A palletizing robot of 2,250 kg stands on a round pedestal, 1,160 mm in outside diameter, and this part is the half of its wall that lets the swing motor out: it joins the other half at two upright seams, and fits between a floor plate and a top plate 750.65 mm apart. The motor, 190 mm square with plugs 28 mm proud of one side and 455 mm long with its pinion, must leave upright through the middle of this half, behind a door 47° wide and 540 mm high, whose M8 screws sit at 21.8° either side of the middle at heights of −253, 0 and +253 mm from mid-height, and on the middle line at ±253 mm. The robot tips the pedestal with about 29 kN m and twists it with up to 17.5 kN m in use and some 65 in a crash on its end stop, indoors and in dust; 120 are needed a year.

I cut the wall flat from 9.53 mm S355 plate by laser, hatch included, and roll it to a half drum. The hatch's piece stays in on tabs until the wall is rolled, and only then are the tabs cut and ground flush: with 470 of the 750 mm of height open, the plate would stay too flat beside the opening, where the door must lie on it. It is welded to its neighbours and painted with them.

Strength does not set the thickness. As a full drum, 29 kN m over a section modulus of π · 575² · 9.5 mm³ gives about 3 MPa, and the crash adds about as much in shear, which leaves plenty for the rise round the opening. The door's threads do set it: M8 holes straight through the plate get 1.2 diameters of thread, so no nuts or welded bosses are needed.

The hatch is 470 mm high, which leaves 15 mm over the motor's length. It is 40° wide, about 390 mm across at the inner face, so there is room for the plugs and for hands. That keeps the screws about 18 mm from its edge and lets the door overlap all round. The corners have a 12 mm radius, and the cut edges are broken by 0.3 mm because people reach through.

CAD program (CadQuery, mm):

```python
"""Hatch shell. The half of the drum with the hatch, which faces +y; z runs up the drum's axis from the wall's lower edge"""

import cadquery as cq

PEDESTAL_H = 820
BREAK = 0.3  # chamfer of cut edges that a hand meets


def grid(us, vs):
    return [(u, v) for u in us for v in vs]


DRUM_D, SHELL_T = 1160, 9.53
RING_T = 31.75
TOP_PLATE = 38.1
TOP_T = TOP_PLATE - 0.5  # skimmed flat after welding
SHELL_H = PEDESTAL_H - RING_T - TOP_T
HATCH = (40, 470)
DOOR_R = 12
DOOR_SCREWS = grid((-21.8, 21.8), (-253, 0, 253)) + grid((0,), (-253, 253))


def drum_patch(angle, high, r0, r1):
    """A patch of the drum from the x axis round and from z = 0 up."""
    return (
        cq.Workplane("XZ")
        .moveTo(r0, 0)
        .rect(r1 - r0, high, centered=False)
        .revolve(angle, (0, 0, 0), (0, 1, 0))
    )


hatch = (
    drum_patch(*HATCH, DRUM_D / 2 - SHELL_T - 1, DRUM_D / 2 + 1)
    .edges("%LINE and (not |Z)")
    .fillet(DOOR_R)
    .rotate((0, 0, 0), (0, 0, 1), 90 - HATCH[0] / 2)
    .translate((0, 0, (SHELL_H - HATCH[1]) / 2))
)

# every square edge; the short radial lines in the hatch's round corners are smooth
part = (
    drum_patch(180, SHELL_H, DRUM_D / 2 - SHELL_T, DRUM_D / 2)
    .cut(hatch)
    .edges()
    .filter(lambda e: e.Length() > DOOR_R or e.Center().y < 1)
    .chamfer(BREAK)
)

for a, z in DOOR_SCREWS:
    screw_hole = (
        cq.Workplane("XZ", origin=(0, DRUM_D / 2 + 1, SHELL_H / 2 + z))
        .circle(8 / 2)
        .extrude(SHELL_T + 2)
        .rotate((0, 0, 0), (0, 0, 1), a)
    )
    part = part.cut(screw_hole)

result = part
```
